The frame of a 60 g solar toy car that children build without tools. It carries both axles and the motor. Datum: centre of the front axle, in the car's middle plane, 14 mm above the floor.

- Axles: plain 2 mm steel, turning freely. The rear one is 45.8 mm behind and 2.25 mm higher.
- Wheel hubs start 15.35 mm (front) and 17.75 mm (rear) from the middle. A gear's hub ends 14.58 mm to the right on the front axle and pushes outward.
- Motor: its shaft line passes through the datum and rises 35° rearward. Along it, the front face is at 17.5 mm, a 22.6 mm can starts at 21.4 and the rear face is at 45.4. The front boss is 6.2 mm across, 1.8 long. The motor enters from behind with a 5.4 mm pinion on, and must not slide or turn.
- On its rear face a cross-shaped cap takes a bar 23 × 8.8 mm and a leg 7.8 × 22 mm.
- Safe edges, no rust indoors. State the hand force that bends it.
- 100,000 a year.

Two pairs of bearings and a motor grip can all come from one strip, so I stamp and fold 0.5 mm DC01 in a progressive die, then tumble it and plate it with nickel. Steel also keeps its spring, which a moulded clasp would lose.

A wall square to the shaft takes the boss in a 6.3 mm hole. Cheeks folded from it put 2.2 mm axle holes between gear hub and wheel hub, with their outer faces at 15.1 mm. A sloping floor leads to the rear cheeks at 17.5 mm.

From the wall's top, a neck opens into two wings that wrap the can in eight flats over 18.6 mm of length. They leave 3.2 mm open below, so they can spring. A T-headed tab on one wing folds behind the motor, and its head fits between the cap's bar and leg, which stops rotation.

The fold from wall to floor is 28.4 mm wide and yields at 248 N mm. A hand pressing on the motor's rear end reaches that with about 12 N.

The neck is weakest: 9 mm wide, it yields at 79 N mm. Pressed down, the motor leans on the wall, but pulled up it hangs on the neck alone, and at its rear end, 28 mm away, about 3 N bends it. Picking up the 60 g car by its motor takes only 0.6 N; pulling the motor up while the wheels are held can bend the neck.

The part in CadQuery (millimetres):

```python
"""Chassis, drawn in the motor's frame: the origin is the centre of the front axle, x runs up the shaft line at 35° to the floor, y to the car's right, and z square to both."""

from math import cos, radians, sin, sqrt, tan
import cadquery as cq

WHEELBASE = 45.8
MOTOR_SLOPE = 35
AXLE_D = 2
AXLE_HOLE = AXLE_D + 0.2  # runs in the cheeks
FRONT = dict(d=28, inner=17.2, axle=44, cheek=15.1, play=0.25, face_d=20.4, dish_d=16.4, dish=2.5, window_d=14.4, hub_d=6.4, spoke=3, phase=174)
REAR = dict(d=32.5, inner=20.5, axle=52, cheek=17.5, play=0.25, face_d=25.2, dish_d=21, dish=3, window_d=17.2, hub_d=6.8, spoke=3.6, phase=0)
MOTOR_X = 17.5
CAN_D = 22.6
CAN_L = 26.5
NOSE_D = 6.2
BELL_FLANGE = 1.4
MOTOR_L = CAN_L + BELL_FLANGE
SHEET, BEND_R = 0.5, 0.4
FLOOR_SLOPE, FLOOR_L, FLOOR_NECK = 24, 13, 1.4
KNEE = CAN_D / 2  # the wall meets the floor this far under the motor's axis
CLASP_IN = CAN_D / 2 - 0.03  # as it sits on the can; to grip it, each fold of the wings is made 1.5 degrees further bent than drawn
CLASP_FROM, CLASP_TO, CLASP_GAP, FACET_ANGLE = 22.7, 41.3, 3.2, 45
TAB_FACET, TAB_W, TAB_R = 3, 3, 0.3  # a tab on the right wing's lower facet is folded behind the motor once that is in
TAB_NECK, TAB_SHOULDER, TAB_TIP, TAB_PLAY = 10.4, 9.6, 9, 0.1  # from the motor's axis: its head lies between the cap's bar and leg
SLOT_L, SLOT_W, WING_R = 10.6, 3, 1
NOSE_HOLE = NOSE_D + 0.1
CHEEK_TOP, CHEEK_FOOT, CHEEK_R = 8.9, -10.7, 9.9
WALL_BOW = (10.2, 10.7, 9)  # the wall's upper edge, between cheek and clasp
WALL_HALF = FRONT["cheek"] - SHEET - BEND_R
FLOOR_HALF = REAR["cheek"] - SHEET - BEND_R
FACET_HALF = (CLASP_IN - BEND_R) * tan(radians(FACET_ANGLE / 2))
CHEEK_ROOT = MOTOR_X - SHEET - BEND_R
FRONT_CHEEK = [(CHEEK_ROOT, CHEEK_TOP, 0), (-CHEEK_R, 16.6, 11.6), (-CHEEK_R, -CHEEK_R, 9.7), (4.1, -CHEEK_R, 7), (6.8, -7.2, 1), (CHEEK_ROOT, CHEEK_FOOT, 0)]
REAR_CHEEK = [(FLOOR_NECK, BEND_R, 0), (-0.2, 5, 10), (-0.2, 19.4, 11), (33.8, 36.8, 14.5), (33.8, 1.2, 11), (FLOOR_L + 2, 1.2, 2), (FLOOR_L, BEND_R, 0)]
CAP_FROM = MOTOR_X + MOTOR_L
BAR_H = 4.4
LEG_HALF = 3.9
FRONT_Z, REAR_Z = FRONT["d"] / 2, REAR["d"] / 2
MOTOR_FRAME = cq.Location((0, 0, FRONT_Z), (0, 1, 0), -MOTOR_SLOPE)
KNEE_ANGLE = 90 - MOTOR_SLOPE - FLOOR_SLOPE
FLOOR_IN_MOTOR = cq.Location((MOTOR_X, 0, -KNEE), (0, 1, 0), 90 - KNEE_ANGLE)
REAR_AXLE_ON_FLOOR = ((MOTOR_FRAME * FLOOR_IN_MOTOR).inverse * cq.Location((WHEELBASE, 0, REAR_Z))).toTuple()[0]


def outline(corners):
    """A face through (x, y, corner radius)."""
    points = [(x, y) for x, y, _ in corners]
    sketch = cq.Sketch().polygon([*points, points[0]])
    for x, y, radius in corners:
        if radius:
            sketch = sketch.reset().vertices(cq.NearestToPointSelector((x, y, 0))).fillet(radius)
    return sketch.reset()


def mirrored(half):
    """A whole outline from the half that has x >= 0."""
    return [*half, *[(-x, *rest) for x, *rest in reversed(half) if x]]


def polar(radius, angle):
    return radius * cos(radians(angle)), radius * sin(radians(angle))


def octagon(across, radius):
    """The clasp's section: flats at `across` from the axis."""
    return outline([(*polar(across / cos(radians(FACET_ANGLE / 2)), (k + 0.5) * FACET_ANGLE), radius) for k in range(360 // FACET_ANGLE)])


KNEE_SETBACK = BEND_R * tan(radians(KNEE_ANGLE / 2))
WALL_OUTLINE = [(WALL_HALF, KNEE_SETBACK - KNEE, 0), (WALL_HALF, CHEEK_TOP, 0), WALL_BOW, (FACET_HALF, CLASP_IN - BEND_R, 0)]
FLOOR_OUTLINE = [(WALL_HALF, KNEE_SETBACK, 0), (WALL_HALF, FLOOR_NECK, 0.4), (FLOOR_HALF, FLOOR_NECK, 0), (FLOOR_HALF, FLOOR_L, 0)]
TAB_FOLD_X, TAB_FOLD_Z = CAP_FROM - BEND_R, CLASP_IN - BEND_R


def fold(section, centre, start, angle, length):
    """The metal of one bend: a ring sector about `centre`, drawn out along the workplane's normal."""

    def at(radius, turn):
        x, y = polar(radius, start + turn)
        return centre[0] + x, centre[1] + y

    outer = BEND_R + SHEET
    return (
        section.moveTo(*at(outer, 0))
        .threePointArc(at(outer, angle / 2), at(outer, angle))
        .lineTo(*at(BEND_R, angle))
        .threePointArc(at(BEND_R, angle / 2), at(BEND_R, 0))
        .close()
        .extrude(length)
    )


def tab_head():
    """The tab beyond its fold, as (across, down from the fold, corner radius). Its slanted edges meet the cap, and keep the motor from turning."""
    sides = []
    for side, face in ((-1, BAR_H), (1, LEG_HALF)):
        wide, narrow = (r - (face + TAB_PLAY) * sqrt(2) for r in (TAB_SHOULDER, TAB_TIP))
        corners = [(TAB_W / 2, TAB_FOLD_Z, 0), (TAB_W / 2, TAB_NECK, TAB_R), (wide, TAB_NECK, TAB_R), (wide, TAB_SHOULDER, TAB_R), (narrow, TAB_TIP, TAB_R)]
        sides += [(side * across, TAB_FOLD_Z - r, radius) for across, r, radius in corners][::-side]
    return sides


def folded_tab():
    bend = fold(cq.Workplane("XZ", origin=(0, TAB_W / 2, 0)), (TAB_FOLD_X, TAB_FOLD_Z), 0, 90, TAB_W)
    head = (
        cq.Workplane("YZ", origin=(CAP_FROM, 0, 0))
        .placeSketch(outline([(across, TAB_FOLD_Z - down, radius) for across, down, radius in tab_head()]))
        .extrude(SHEET)
    )
    return bend.union(head)


# motor wall
wall = (
    cq.Workplane("YZ", origin=(MOTOR_X, 0, 0))
    .placeSketch(outline(mirrored(WALL_OUTLINE)).circle(NOSE_HOLE / 2, mode="s"))
    .extrude(-SHEET)
)

# floor
knee = fold(cq.Workplane("XZ", origin=(0, WALL_HALF, 0)), (MOTOR_X + BEND_R, KNEE_SETBACK - KNEE), 180, KNEE_ANGLE, 2 * WALL_HALF)
floor = (
    cq.Workplane(cq.Plane(FLOOR_IN_MOTOR))
    .placeSketch(outline([(along, across, r) for across, along, r in mirrored(FLOOR_OUTLINE)]))
    .extrude(-SHEET)
)

# clasp: a neck, and two wings that close round the can
neck = fold(cq.Workplane("XZ", origin=(0, FACET_HALF, 0)), (MOTOR_X + BEND_R, CLASP_IN - BEND_R), 90, 90, 2 * FACET_HALF).union(
    cq.Workplane("XY", origin=(MOTOR_X + BEND_R, 0, CLASP_IN))
    .box(CLASP_FROM - MOTOR_X - BEND_R, 2 * FACET_HALF, SHEET, centered=(False, True, False))
)
clasp_start = cq.Workplane("YZ", origin=(CLASP_FROM, 0, 0))
clasp_middle = (CLASP_FROM + CLASP_TO) / 2
clasp = (
    clasp_start.placeSketch(octagon(CLASP_IN + SHEET, BEND_R + SHEET))
    .extrude(CLASP_TO - CLASP_FROM)
    .cut(clasp_start.placeSketch(octagon(CLASP_IN, BEND_R)).extrude(CLASP_TO - CLASP_FROM))
)
# the gap between the wings' tips
clasp = (
    clasp.cut(cq.Workplane("XY", origin=(clasp_middle, 0, -CLASP_IN - SHEET / 2)).box(CLASP_TO - CLASP_FROM + 2, CLASP_GAP, 2 * SHEET))
    .edges("|Z")
    .edges("<Z")
    .fillet(WING_R)
)
clasp = clasp.cut(cq.Workplane("XZ", origin=(clasp_middle, 0, 0)).slot2D(SLOT_L, SLOT_W).extrude(CAN_D, both=True))
tab = (
    cq.Workplane("XY", origin=(CLASP_TO, 0, CLASP_IN))
    .box(TAB_FOLD_X - CLASP_TO, TAB_W, SHEET, centered=(False, True, False))
    .union(folded_tab())
    .rotate((0, 0, 0), (1, 0, 0), -TAB_FACET * FACET_ANGLE)
)

# cheeks, with the axles' bearing holes
front_bend = fold(cq.Workplane("XY", origin=(0, 0, CHEEK_FOOT)), (CHEEK_ROOT, -WALL_HALF), 270, 90, CHEEK_TOP - CHEEK_FOOT)
front_cheek = (
    cq.Workplane("XZ", origin=(0, -FRONT["cheek"], 0))
    .placeSketch(outline(FRONT_CHEEK).circle(AXLE_HOLE / 2, mode="s"))
    .extrude(-SHEET)
)
rear_bend = fold(
    cq.Workplane(cq.Plane(FLOOR_IN_MOTOR * cq.Plane.named("YZ", (FLOOR_NECK, 0, 0)).location)),
    (-FLOOR_HALF, BEND_R), 180, 90, FLOOR_L - FLOOR_NECK,
)
rear_cheek = (
    cq.Workplane(cq.Plane(FLOOR_IN_MOTOR * cq.Plane.named("XZ", (0, -REAR["cheek"], 0)).location))
    .placeSketch(
        outline(REAR_CHEEK)
        .push([(REAR_AXLE_ON_FLOOR[0], REAR_AXLE_ON_FLOOR[2])])
        .circle(AXLE_HOLE / 2, mode="s")
        .reset()
    )
    .extrude(-SHEET)
)
cheeks = front_bend.union(front_cheek).union(rear_bend.union(rear_cheek)).mirror("XZ", union=True)

chassis = wall.union(knee).union(floor).union(neck).union(clasp).union(tab).union(cheeks)

result = chassis
```
